Background: a demolition machine stands on four legs, each with a foot that tilts freely on a level pin. This part is what touches the ground.

Requirements:
- The pin's axis is 55 mm above flat ground.
- Two upright lugs, 8 mm thick with inner faces 96 mm apart, carry the pin and are welded to the part. Each has two tabs below, 30 mm long and 6 mm deep, 50 mm either side of the pin.
- The leg above is 130 mm wide.
- One foot can carry 14 kN, on concrete, rubble or soil.
- The foot lands at a slant and drags a little as the machine rises. It must not dig in.
- Weld metal must not touch the ground.
- 80 a year.

Landing at a slant decides the shape. The sole is a plate with both ends folded up, each rising 22 mm over 48 mm, about 25 degrees, so it slides onto rubble instead of digging in.

It is laser-cut from 8 mm S355 and bent on the brake, 296 mm long and as wide as the leg, 130 mm. The flat middle is about 191 × 130 mm, so 14 kN presses with roughly 0.56 MPa. Concrete bears that, but firm soil bears only about 0.2 MPa, so there the sole alone sinks in and the machine can tip. So four loose pads of polyethylene, 400 × 400 mm and 40 mm thick, go with each machine. On soil one lies under each foot, which brings the pressure down to 0.09 MPa. The pad reaches 135 mm beyond the sole on either side, and there the soil bends it with about 6 MPa, even if only the 191 mm beside the flat carry; polyethylene yields at about 20 MPa. A pad weighs about 6 kg. The operator lays it where the foot will come to rest, and stands clear before the legs come down. The machine's manual must forbid standing on soil without the pads. The outer corners are rounded to 20 mm.

Four slots of 30.8 × 8.4 mm take the lugs' tabs, which places the lugs on the sole. The tabs are 6 mm deep in an 8 mm plate, so they end 2 mm above the ground face. The weld from below must not fill that hollow: a bead 1.5 mm high at most stays 0.5 mm off the ground, and whatever stands higher is ground back. The model below is of the sole alone; its comments name the pad for soil and the welds' limit on height.

CAD program (build123d, mm):

```python
"""Foot sole. The pin's axis is z, through the origin, and y points up. On soil a loose pad of 400 x 400 x 40 lies under it."""

import math
from collections import namedtuple
from build123d import *

Eye = namedtuple("Eye", "x y r")  # in an outline: a lobe of radius r round a centre
ORIGIN = (0, 0)
WELD_PLAY = 0.4
LEG_HALF = 65
FOOT_HEIGHT, SOLE_T, SOLE_HALF, FOOT_LUG_AT, FOOT_LUG_T = 55, 8, LEG_HALF, 48, 8
SOLE_CORNER, FOOT_TABS, FOOT_TAB = 20, (-50, 50), (30, 6)  # the lugs' tabs lie in slots of the sole, and are welded from below, at most 1.5 high
SOLE_PATH = ((-148, -33), (-100, -FOOT_HEIGHT), (100, -FOOT_HEIGHT), (148, -33))


def turned(point, angle):
    """A point turned about the origin."""
    c, s = math.cos(math.radians(angle)), math.sin(math.radians(angle))
    return point[0] * c - point[1] * s, point[0] * s + point[1] * c


def heading(a, b):
    return math.degrees(math.atan2(b[1] - a[1], b[0] - a[0]))


def span(a, b):
    return math.dist(a[:2], b[:2])


def outline(*corners):
    """A face through corners: (x, y) is sharp, (x, y, r) is rounded, and an Eye is a lobe that the edges run into."""
    if sum(a[0] * b[1] - b[0] * a[1] for a, b in zip(corners, corners[1:] + corners[:1])) < 0:
        corners = corners[::-1]
    runs = []
    for a, b in zip(corners, corners[1:] + corners[:1]):
        ra, rb = (c.r if isinstance(c, Eye) else 0 for c in (a, b))
        way = Vector(turned((1, 0), heading(a, b) + math.degrees(math.asin((ra - rb) / span(a, b)))))
        out = Vector(way.Y, -way.X)
        runs.append([Vector(a[:2]) + out * ra, Vector(b[:2]) + out * rb, way])
    for corner, before, after in zip(corners, runs[-1:] + runs, runs):
        if len(corner) == 3 and not isinstance(corner, Eye):
            back = corner[2] * math.tan(math.radians(before[2].get_angle(after[2])) / 2)
            before[1], after[0] = before[1] - before[2] * back, after[0] + after[2] * back
    edges = []
    for before, (start, end, way) in zip(runs[-1:] + runs, runs):
        if (start - before[1]).length > 1e-6:
            edges.append(Edge.make_tangent_arc(before[1], before[2], start))
        if (end - start).dot(way) < -1e-6:
            raise ValueError(f"the radii beside {start} run into each other")
        if (end - start).length > 1e-6:
            edges.append(Edge.make_line(start, end))
    return Face(Wire(edges))


def oblong(x0, y0, x1, y1, radius=0):
    return outline(*[(x, y, radius) for x, y in ((x0, y0), (x1, y0), (x1, y1), (x0, y1))])


def centred(width, height, radius=0, at=ORIGIN):
    return oblong(at[0] - width / 2, at[1] - height / 2, at[0] + width / 2, at[1] + height / 2, radius)


def bent(thickness, radius, *path):
    """The section of a folded strip whose metal lies left of the path; a third number is a bend's own inside radius."""
    near, far = [], []
    for k, point in enumerate(path):
        before = heading(*path[max(k - 1, 0):][:2])
        after = heading(*path[min(k, len(path) - 2):][:2])
        turn = (after - before + 180) % 360 - 180
        x, y = turned((0, thickness / math.cos(math.radians(turn / 2))), before + turn / 2)
        inside = point[2] if len(point) > 2 else radius
        near.append((*point[:2], (inside + thickness * (turn > 0)) * bool(turn)))
        far.append((point[0] + x, point[1] + y, (inside + thickness * (turn < 0)) * bool(turn)))
    return outline(*near, *far[::-1])


def through(face, mode=Mode.SUBTRACT):
    extrude(face, 2000, both=True, mode=mode)


with BuildPart() as sole:
    extrude(bent(SOLE_T, 12, *SOLE_PATH), SOLE_HALF, both=True)
    fillet(sole.edges().filter_by(lambda edge: abs(edge.center().X) > SOLE_PATH[-1][0] - SOLE_T and edge.length < 2 * SOLE_T), SOLE_CORNER)
    for slot in [(x, way * (FOOT_LUG_AT + FOOT_LUG_T / 2)) for x in FOOT_TABS for way in (1, -1)]:
        through(Plane.XZ * centred(FOOT_TAB[0] + 2 * WELD_PLAY, FOOT_LUG_T + WELD_PLAY, 0, slot))

result = sole.part
```
